A robot's knee drive sits in the thigh, and its output shows on one side of the leg only. This bracket takes the shin from that output. Datum: the knee axis at the middle of the leg; the output lies to the right.

- Drive: output face 34 mm to the right. Pilot 30 mm, eight M4 on 50 mm, one 5 mm dowel above the axis.
- The drive's case and the ring that holds it reach 42 mm from the axis. The shin bends from 5° forward to 103° back round them.
- Shin frame: a flat top face 56 mm below the axis, from 9 mm right to 15 mm left, 38 mm deep fore and aft.
- Peak torque 180 N m. On one leg, 471 N of weight (the robot's 48 kg) comes down the leg's middle.
- A printed shell encloses the shin frame and the bracket's lower end.
- A lead leaves the output's centre and runs down into the shin.
- 100 a year; one piece for both legs if possible.

Torque comes in at one side and has to reach a face under the drive, so the bracket is an L: a 10 mm plate on the output and a 12 mm foot below the drive. It is milled from one block of 7075-T6. The foot's top stands 44 mm from the axis, which leaves 2 mm to the case ring.

The knee's torque lies in the plane of the plate, which is 62 mm wide. The weight bends it the other way: 471 N × 39 mm = 18 N m, or about 20 MPa beside the cable groove.

Four M5 screws go down through the foot into the shin, 24 mm apart fore and aft. At 180 N m each pair sees 7.5 kN, or 3.75 kN a screw, well under a preload of about 8 kN.

The foot tapers downward and its outer edge is bevelled, so that it fits inside the shell. A groove 8 mm wide and 4 mm deep leads the wires down the outer face. The bracket is symmetrical fore and aft, so turned round it fits the other leg.

CAD program (FreeCAD, mm):

```python
"""Knee bracket."""

import math

import FreeCAD as App
import Part
from FreeCAD import Vector

SLIP = 0.02
LEAD = 0.3
METRIC = {4: (4.5, 7.5), 5: (5.5, 9)}  # clear, sink


def polar(radius, degrees):
    return radius * math.cos(math.radians(degrees)), radius * math.sin(math.radians(degrees))


plate_t = 10  # the link on the output
pilot, circle, thread = 30, 50, 4  # output
dowel_d = 5
BOLTS = 8

# The output face: z along +x, and x toward its dowel
KNEE = App.Placement(Vector(-34, 0, 0), App.Rotation(Vector(0, 0, 1), Vector(0, -1, 0), Vector(1, 0, 0), "ZXY"))


def prism(way, *corners):
    """A polygon, drawn out along a vector."""
    points = [Vector(*c) for c in corners]
    return Part.Face(Part.makePolygon(points + points[:1])).extrude(way)


def peg(place, x, y, d, z0, z1):
    return Part.makeCylinder(d / 2, z1 - z0, Vector(x, y, z0)).transformed(place.toMatrix())


def pilot_bore(place, d, depth):
    """An H7 bore with its lead-in, from z = 0 down."""
    cone = Part.makeCone(d / 2, d / 2 + LEAD, LEAD, Vector(0, 0, -LEAD))
    return [peg(place, 0, 0, d, -depth, 0), cone.transformed(place.toMatrix())]


SPINE_TOP = -56
SPINE = App.Placement(Vector(0, 0, SPINE_TOP), App.Rotation())

face = KNEE.Base.x
outer, top = face - plate_t, SPINE_TOP + 12

# Plate on the output, round at the top
plate_wire = Part.Wire([
    Part.Arc(Vector(outer, 31, 0), Vector(outer, 0, 31), Vector(outer, -31, 0)).toShape(),
    Part.makeLine(Vector(outer, -31, 0), Vector(outer, -31, SPINE_TOP)),
    Part.makeLine(Vector(outer, -31, SPINE_TOP), Vector(outer, 31, SPINE_TOP)),
    Part.makeLine(Vector(outer, 31, SPINE_TOP), Vector(outer, 31, 0)),
])
plate = Part.Face(plate_wire).extrude(Vector(plate_t, 0, 0))

# Foot on the spine, its sides tangent to the round end
u, v = polar(34, 180 - 2 * math.degrees(math.atan2(31, 34)))
foot_wire = Part.Wire([
    Part.Arc(Vector(u, -v, SPINE_TOP), Vector(34, 0, SPINE_TOP), Vector(u, v, SPINE_TOP)).toShape(),
    Part.makeLine(Vector(u, v, SPINE_TOP), Vector(face, 31, SPINE_TOP)),
    Part.makeLine(Vector(face, 31, SPINE_TOP), Vector(face, -31, SPINE_TOP)),
    Part.makeLine(Vector(face, -31, SPINE_TOP), Vector(u, -v, SPINE_TOP)),
])
foot = Part.Face(foot_wire).extrude(Vector(0, 0, top - SPINE_TOP))

bracket = plate.fuse(foot).removeSplitter()
bracket = bracket.common(prism(
    Vector(40 - outer, 0, 0),
    (outer, 20, SPINE_TOP), (outer, 35, top - 1), (outer, 35, 40),
    (outer, -35, 40), (outer, -35, top - 1), (outer, -20, SPINE_TOP)))
bracket = bracket.cut(prism(
    Vector(0, 80, 0),
    (outer, -40, top - 2), (outer, -40, SPINE_TOP), (face, -40, SPINE_TOP)))  # it stands inside the shank shell

# Output seat
holes = pilot_bore(KNEE, pilot, plate_t)
holes.append(peg(KNEE, circle / 2, 0, dowel_d + SLIP, -plate_t, 0))
clear, sink = METRIC[thread]
for k in range(BOLTS):
    x, y = polar(circle / 2, 360 * (k + 0.5) / BOLTS)
    holes.append(peg(KNEE, x, y, clear, -plate_t, 0))
    holes.append(peg(KNEE, x, y, sink, -plate_t, thread - plate_t))

# Spine screws
clear, sink = METRIC[5]
for x in (-3, 9):
    for y in (-12, 12):
        holes.append(peg(SPINE, x, y, clear, 0, 7))
        holes.append(peg(SPINE, x, y, sink, 7, 12))

for hole in holes:
    bracket = bracket.cut(hole)
bracket = bracket.cut(Part.makeBox(4, 8, -SPINE_TOP, Vector(outer, -4, SPINE_TOP)))  # cable groove

result = bracket.removeSplitter()
Part.show(result)
```
